This part is the root of a drone's gripper forearm: it swings on the elbow and houses a gear pair. 300 a year, dusty and damp. Origin on the elbow axis, x along the forearm, z outward from the arm's middle.

- A fixed link plate ends at z = 27.
- The elbow runs in a plastic bush 20 outside, the layshaft at x = 32.5 in one 14 outside; both 5 long, from z = 27.3.
- Pinion on the elbow axis, tip radius 9.25; wheel on the layshaft, tip radius 25.75; both from z = 32.8 to 38.3.
- A 1.5 mm lid covers them, on M3 screws.
- The forearm's 2 mm plate lies on z = 33 from x = 65.3. Dowels, 5 mm: (72, 12), (94, -12). M3 screws: (72, -12), (94, 12).
- An M3 standoff meets the case from inside at x = 54.

At stall the forearm takes 123 N m, half through this side; the layshaft bush sees about 3 kN.

Both bush seats must be parallel and 32.5 mm apart for the teeth to mesh, so one milled piece carries them. It is 7075-T6, because the walls are thin and the seats loaded.

The inner face lies at z = 27.5, so the bushes stand 0.2 mm proud and rub instead of the metal: the elbow's on the link, the layshaft's on the end of the shaft's own inner pinion, which is at z = 27 too. The floor is 4.8 mm thick; under the 14 mm bush, 3 kN presses it with 45 MPa.

The room is two joined circles of 11.5 and 26.5 mm radius, 6.5 deep, with 0.5 mm above and below the teeth. A 1.5 mm wall follows the wheel, so the case swells there to 28 mm radius. The standoff's screw lies under the wheel and is countersunk.

Beyond x = 65 the case drops to a tail 5.5 mm thick under the forearm's plate. Its dowels stand 33 mm apart, so half of 123 N m puts 1.9 kN on each. The M3 screws only hold the plate down.

CAD program (CadQuery, mm):

```python
"""Gear case. Carries this side of the forearm on the elbow, and the layshaft; the plate is dowelled on its tail."""

import math
import cadquery as cq

CLEAR = {3: 3.4, 4: 4.5}
DOWEL_PRESS = 0.02
UPPER_IN = 24
UPPER_T = 3
FORE_IN = 33
WRIST = 345
FORE_EDGE = [(0, 18), (100, 23), (270, 29), (WRIST, 39)]
ROOT_RUNG = (54, 0)
PIVOT_FLOAT = 0.3
PINION_MODULE = 1.25
PINION_TEETH = 12
CSK_D = 6.8
WHEEL_TEETH, WHEEL_T, WHEEL_GAP = 40, 5.5, 0.5
LAYSHAFT_X = PINION_MODULE * (PINION_TEETH + WHEEL_TEETH) / 2
ELBOW_BUSH = (18, 20, 5)
LAYSHAFT_BUSH = (12, 14, 5)
CHEEK_IN, ELBOW_BUSH_Z = UPPER_IN + UPPER_T + 0.5, UPPER_IN + UPPER_T + PIVOT_FLOAT
CASE_FLOOR = ELBOW_BUSH_Z + ELBOW_BUSH[2]
WHEEL_Z = (CASE_FLOOR + WHEEL_GAP, CASE_FLOOR + WHEEL_GAP + WHEEL_T)
CASE_TOP = WHEEL_Z[1] + WHEEL_GAP
CASE_R, CASE_WALL, CASE_WAIST, CASE_END, PINION_ROOM_R = 28, 1.5, 47, 65, 11.5  # the waist as an angle round the layshaft
LID_SCREWS = [(x, s * 15) for x in (0, 60) for s in (1, -1)]
TAIL_DOWELS = [(72, 12), (94, -12)]
TAIL_SCREWS = [(x, -y) for x, y in TAIL_DOWELS]
ELBOW_DOWEL_D = 5


def polar(r, angle, centre=(0, 0)):
    return (centre[0] + r * math.cos(math.radians(angle)), centre[1] + r * math.sin(math.radians(angle)))


CENTRE = [(0, 0)]
LAYSHAFT_AT = (LAYSHAFT_X, 0)


def case_block(end, top):
    """A round nose about the elbow and the forearm plate's taper, swollen round the wheel; cut off at x = end."""
    (_, nose), (length, half) = FORE_EDGE[:2]
    tangent = 90 + math.degrees(math.asin((CASE_R - nose) / LAYSHAFT_X))
    middle = (tangent + CASE_WAIST) / 2
    block = (
        cq.Workplane("XY", origin=(0, 0, CHEEK_IN))
        .moveTo(*polar(nose, tangent))
        .threePointArc((-nose, 0), polar(nose, -tangent))
        .lineTo(*polar(CASE_R, -tangent, LAYSHAFT_AT))
        .threePointArc(polar(CASE_R, -middle, LAYSHAFT_AT), polar(CASE_R, -CASE_WAIST, LAYSHAFT_AT))
        .lineTo(length, -half)
        .lineTo(length, half)
        .lineTo(*polar(CASE_R, CASE_WAIST, LAYSHAFT_AT))
        .threePointArc(polar(CASE_R, middle, LAYSHAFT_AT), polar(CASE_R, tangent, LAYSHAFT_AT))
        .close()
        .extrude(top - CHEEK_IN)
        .edges("|Z").edges(">>X[-2]").fillet(8)  # the waist
    )
    if end < length:
        block = block.intersect(cq.Workplane("XY").box(2 * end, 4 * CASE_R, 2 * top, centered=(True, True, False)))
    return block.faces(">X").edges("|Z").fillet(3)


room = (
    cq.Workplane("XY", origin=(0, 0, CASE_FLOOR))
    .circle(PINION_ROOM_R)
    .extrude(CASE_TOP)
    .moveTo(*LAYSHAFT_AT)
    .circle(CASE_R - CASE_WALL)
    .extrude(CASE_TOP)
    .edges("|Z")
    .filter(lambda e: abs(e.Center().y) > 1)
    .fillet(2)  # R2 at the waist
)

case = case_block(FORE_EDGE[1][0], FORE_IN).union(case_block(CASE_END, CASE_TOP)).cut(room)
for d, places in (
    (ELBOW_BUSH[1], CENTRE),
    (LAYSHAFT_BUSH[1], [LAYSHAFT_AT]),
    (ELBOW_DOWEL_D - DOWEL_PRESS, TAIL_DOWELS),
    (3, LID_SCREWS + TAIL_SCREWS),  # M3
):
    case = case.cut(cq.Workplane("XY").pushPoints(places).circle(d / 2).extrude(2 * CASE_TOP))

# For an M3 screw, from the face that its head is sunk into.
case = (
    case.copyWorkplane(cq.Workplane("XY", origin=(0, 0, CASE_FLOOR)))
    .pushPoints([ROOT_RUNG])
    .cskHole(CLEAR[3], CSK_D, 90)
)

result = case
```
